- Holds a small range sensor that looks forward through a window in a carrier's nose.
- Datum: the top and front edge of the steel base plate, which may be tapped, and the window's centreline.
- The window's centre is 81 mm above the plate. The sensor's flange face belongs 4 mm behind the plate's edge.
- Sensor: 18 g; body 30 × 20 × 18 deep; flange 49 × 12 with two M3 inserts 40 apart; nose 23 × 13, standing 1.5 out of the flange face. Its lead leaves downward.
- A post stands 27 mm to one side of the centreline.
- Fixing screws must be reached from above with the sensor in place.
- 500 a year.

An 18 g sensor asks for position, not strength, so a single bend in 2 mm DC01 is enough. Its inner face lies 4 mm behind the plate's edge, where the sensor's flange rests. A 24 × 14 mm opening lets the nose through, and two countersunk M3 screws at ±20 mm hold the flange.

The bracket is 52 mm wide: it backs the whole 49 mm flange and passes the post with 1 mm to spare. The upright ends 14 mm above the window's centre, which leaves 7 mm of sheet over the opening.

The foot runs back under the sensor. Its two M5 screws stand 30 mm behind the upright's inner face, 12 beyond the sensor's back, so a driver comes straight down on them. The blank is laser-cut, bent once on the brake and powder-coated.

The part in FreeCAD (millimetres):

```python
"""Range bracket, where it stands in the carrier: x points forward and z up from the ground.

The base plate's top is at z = 30, its front edge at x = 540, and the window's centreline at y = 0.
"""

import math
import FreeCAD as App
import Part
from FreeCAD import Vector

FRONT_WINDOW = (109, 111)
GROUND = 25
BASE_T = 5
FLOOR = GROUND + BASE_T
SHEET_T = 2
BEND_R = 2.5
RANGE_HOLES = 40
RANGE_EYE = (24, 14)
CLEAR = {3: 3.4, 4: 4.5, 5: 5.5, 6: 6.6, 8: 9, 10: 11}

RANGE_BRACKET_W, RANGE_BRACKET_Y = 52, 537
RANGE_BRACKET_FOOT = [(506, -36 / 2), (506, 36 / 2)]
RANGE_BRACKET_LINE = [(498, FLOOR + 1), (RANGE_BRACKET_Y, FLOOR + 1), (RANGE_BRACKET_Y, FRONT_WINDOW[1] + 14)]
RANGE_SCREWS = [-RANGE_HOLES / 2, RANGE_HOLES / 2]
FRONT_EYE = Vector(RANGE_BRACKET_Y + SHEET_T / 2, 0, FRONT_WINDOW[1])


def bent_section(line, y):
    """The section, in XZ, of sheet that is bent along a centre line."""
    (x0, z0), (x1, z1), (x2, z2) = line
    h = SHEET_T / 2
    inner, outer = BEND_R, BEND_R + SHEET_T
    cx, cz = x1 - h - BEND_R, z1 + h + BEND_R
    c = math.cos(math.radians(45))

    def bend(r):
        return Part.Arc(Vector(cx, y, cz - r), Vector(cx + r * c, y, cz - r * c), Vector(cx + r, y, cz)).toShape()

    def line_to(a, b):
        return Part.LineSegment(Vector(a[0], y, a[1]), Vector(b[0], y, b[1])).toShape()

    return Part.Face(Part.Wire([
        line_to((x0, z0 - h), (cx, z0 - h)),
        bend(outer),
        line_to((x2 + h, cz), (x2 + h, z2)),
        line_to((x2 + h, z2), (x2 - h, z2)),
        line_to((x2 - h, z2), (x2 - h, cz)),
        bend(inner),
        line_to((cx, z0 + h), (x0, z0 + h)),
        line_to((x0, z0 + h), (x0, z0 - h)),
    ]))


def range_holes(shape, at):
    """The eye of a range sensor, and its two countersunk screws."""
    a, b = RANGE_EYE
    shape = shape.cut(Part.makeBox(3 * SHEET_T, a, b, at - Vector(1.5 * SHEET_T, a / 2, b / 2)))
    for y in RANGE_SCREWS:
        screw = at + Vector(0, y, 0)
        shape = shape.cut(Part.makeCylinder(CLEAR[3] / 2, 3 * SHEET_T, screw - Vector(1.5 * SHEET_T, 0, 0), Vector(1, 0, 0)))
        # 90 degree countersink
        shape = shape.cut(Part.makeCone(1.12 * 3, 0, 1.12 * 3, screw, Vector(-1, 0, 0)))
    return shape


def make_range_bracket():
    section = bent_section(RANGE_BRACKET_LINE, -RANGE_BRACKET_W / 2)
    bracket = section.extrude(Vector(0, RANGE_BRACKET_W, 0))
    for x, y in RANGE_BRACKET_FOOT:
        bracket = bracket.cut(Part.makeCylinder(CLEAR[5] / 2, 3 * SHEET_T, Vector(x, y, FLOOR - 1.5 * SHEET_T)))
    return range_holes(bracket, FRONT_EYE)


result = make_range_bracket()
Part.show(result)
```
